The driver's cab of a toy dump truck is a separate piece that a child of eight presses onto the deck and can pull off again. Take the deck surface as z 0, the cab's middle as x 0 (positive outward) and y rearward, in mm.

A post 2.6 high stands on the deck. Over its gripping lands it measures 4.32 in x and 6.72 in y, centred at y -1.35. Its inner front corner is cut by about 1.4, and the cab must go on only that way round.

The hood rises 3.5 inboard of the middle, a wall stands at y 3.85, the deck ends at y -9.8, and the truck's roof passes 8.2 above; it rides on the bed, and tipping the bed swings it clear so that the cab can be lifted off. The cab should touch none of them.

It needs a recognisable windscreen and side window without paint. Green, 300,000 a year, for indoor play with falls from a table. Our tools take two side slides at most.

The post decides the inside. A seat of 4.2 by 6.7 leaves side walls about 1.25 thick, which spring over the 0.12 of interference in x. Lengthwise only 0.02 is left, because the ends are stiff. The seat is 2.7 deep, 0.1 more than the post, so the cab closes down onto the deck. Its cut corner matches the post's, and a chamfer round the mouth leads it on.

ABS takes that repeated springing and the falls, and injection moulding gives the colour and the windows in one shot.

Outside, the cab is 6.7 wide and 7.9 high, 0.3 below the roof. The windscreen leans forward by 10 degrees over a sloping cowl, so it cannot draw upward; one slide forms it and another the side window. Both windows are shallow recesses that read without paint. Above the seat the block is cored, leaving a 1.2 roof.

The model, in FreeCAD:

```python
"""Cab. The driver's cab; z = 0 is the deck, x = 0 the middle of its width."""

from math import radians, sin, tan

import FreeCAD as App
import Part
from FreeCAD import Vector

WALL = 1.2
RIB = 1.0
DRAFT = 1  # degrees, on show faces and deep cores
RELIEF_DRAFT = 5  # degrees, round shallow panels and grooves
CORNER_R = 0.5  # upright inside corners
ROOT_R = 0.35  # where a wall or boss meets its floor
EDGE = 0.35  # the chamfer on the bodywork
RELIEF = 0.35  # depth of the windscreen; the side window and front panel are reckoned from it
GAP = 0.1  # between faces that must not touch
REACH = 50  # far enough to pass through the whole truck
LEAD_IN = 0.3
BACK_WALL_FRONT = 3.85
CAB_WIDTH = 6.7
CAB_HEIGHT = 7.9
CAB_Y = (-6.1, BACK_WALL_FRONT - 0.6)
COWL_Z = (3.1, 4.0)
SCREEN_FOOT_Y, SCREEN_RAKE, SCREEN_WIDTH = -4.8, 10, 5.0
WINDOW_Z = (4.6, 7.1)
SIDE_WINDOW_Y = (-3.6, 1.0)
CAB_PANEL_X, CAB_PANEL_Z = (-2.3, 1.3), (0.6, 2.15)
SEAT_WIDTH, SEAT_Y, SEAT_R = 4.2, (-4.7, 2.0), 0.7  # takes the deck's post
SEAT_KEY = 1.4  # the cut corner that lets the cab on one way round only
POST_HEIGHT = 2.6
UP = Vector(0, 0, 1)
REARWARD = Vector(0, 1, 0)
RIGHT = Vector(-1, 0, 0)


def lean(height, angle=DRAFT):
    """How far a face at that angle leans over a height."""
    return height * tan(radians(angle))


def across(half, middle=0):
    return middle - half, middle + half


def inside(span, wall):
    return span[0] + wall, span[1] - wall


def both_sides(points):
    """The points of one half, followed by their mirror images."""
    return points + [(-u, v) for u, v in reversed(points)]


def plan(z):
    return App.Placement(Vector(0, 0, z), App.Rotation())


def front(y):
    return App.Placement(Vector(0, y, 0), App.Rotation(Vector(1, 0, 0), 90))


def side(x=0):
    return App.Placement(Vector(x, 0, 0), App.Rotation(Vector(1, 1, 1), 120))


def outline(plane, points, radius=0):
    """A closed wire through points on a plane, with its corners rounded to radius."""
    points = [Vector(u, v, 0) for u, v in points]
    if not radius:
        return Part.makePolygon(points + points[:1]).transformed(plane.toMatrix())
    arcs = []
    for before, corner, after in zip(points[-1:] + points, points, points[1:] + points[:1]):
        back = (before - corner).normalize()
        ahead = (after - corner).normalize()
        angle = back.getAngle(ahead) / 2
        run = radius / tan(angle)
        middle = corner + (back + ahead).normalize() * (radius / sin(angle) - radius)
        arcs.append((corner + back * run, middle, corner + ahead * run))
    edges = []
    for arc, following in zip(arcs, arcs[1:] + arcs[:1]):
        edges.append(Part.Arc(*arc).toShape())
        edges.append(Part.LineSegment(arc[2], following[0]).toShape())
    return Part.Wire(edges).transformed(plane.toMatrix())


def rectangle(plane, u, v, radius=0):
    """A wire that spans u and v on a plane."""
    return outline(plane, [(u[0], v[0]), (u[1], v[0]), (u[1], v[1]), (u[0], v[1])], radius)


def block(x, y, z, draft=DRAFT, radius=0):
    """A drafted block that is x by y at z[0] and narrows toward z[1]."""
    shrink = lean(abs(z[1] - z[0]), draft)
    wide = rectangle(plan(z[0]), x, y, radius and radius + shrink)
    narrow = rectangle(plan(z[1]), inside(x, shrink), inside(y, shrink), radius)
    return Part.makeLoft([wide, narrow], True, True)


def pocket(x, y, z, draft=DRAFT):
    """The room that a core leaves, from its mouth at z[0] up to its rounded floor at z[1]."""
    core = block(x, y, z, draft, CORNER_R)
    return core.makeFillet(ROOT_R, [e for e in core.Edges if e.BoundBox.ZMin > z[1] - GAP])


def cab_seat(plane):
    """The oblong of the cab's seat, with its inner front corner cut as a key."""
    (x0, x1), (y0, y1) = across(SEAT_WIDTH / 2), SEAT_Y
    points = [(x0 + SEAT_KEY, y0), (x1, y0), (x1, y1), (x0, y1), (x0, y0 + SEAT_KEY)]
    return Part.Face(outline(plane, points, SEAT_R))


(y0, y1), (cowl, sill) = CAB_Y, COWL_Z
half, brow = CAB_WIDTH / 2, SCREEN_FOOT_Y - lean(CAB_HEIGHT - sill, SCREEN_RAKE)
profile = outline(side(half), [(y0, 0), (y1, 0), (y1 - lean(CAB_HEIGHT), CAB_HEIGHT), (brow, CAB_HEIGHT), (SCREEN_FOOT_Y, sill), (y0, cowl)])
cab = Part.Face(profile).extrude(RIGHT * CAB_WIDTH)
profile = outline(front(-REACH), both_sides([(half, 0), (half - lean(CAB_HEIGHT), CAB_HEIGHT)]))
cab = cab.common(Part.Face(profile).extrude(REARWARD * (2 * REACH)))
cab = cab.makeChamfer(EDGE, [e for e in cab.Edges if abs(e.CenterOfMass.x) > half / 2 and e.CenterOfMass.z > GAP and e.CenterOfMass.y < 0])

# Windscreen and front panel
glass = [(SCREEN_FOOT_Y + RELIEF - lean(z - sill, SCREEN_RAKE), z) for z in WINDOW_Z]
foot, head = inside(WINDOW_Z, -lean(SCREEN_FOOT_Y - y0, RELIEF_DRAFT))
profile = outline(side(SCREEN_WIDTH / 2), [(y0, foot), *glass, (y0, head)])
cab = cab.cut(Part.Face(profile).extrude(RIGHT * SCREEN_WIDTH))
panel = block(CAB_PANEL_X, CAB_PANEL_Z, (0, -RELIEF / 2), 45)
cab = cab.cut(panel.transformed(front(y0).toMatrix()))

# Side window
window = block(SIDE_WINDOW_Y, WINDOW_Z, (0, -RELIEF - GAP / 2), RELIEF_DRAFT)
cab = cab.cut(window.transformed(side(half).toMatrix()))

# Seat for the deck's post, with a lead-in, and the coring above it
seat = POST_HEIGHT + GAP
cab = cab.cut(cab_seat(plan(0)).extrude(UP * seat))
mouth = [
    e for e in cab.Edges
    if e.BoundBox.ZMax < GAP
    and abs(e.CenterOfMass.x) < SEAT_WIDTH / 2 + GAP
    and y0 + GAP < e.CenterOfMass.y < y1 - GAP
]
cab = cab.makeChamfer(LEAD_IN, mouth)
cab = cab.cut(pocket(across(SEAT_WIDTH / 2 - GAP), (SCREEN_FOOT_Y + RELIEF + RIB, SEAT_Y[1] - GAP), (seat, CAB_HEIGHT - WALL)))

result = cab
Part.show(result)
```
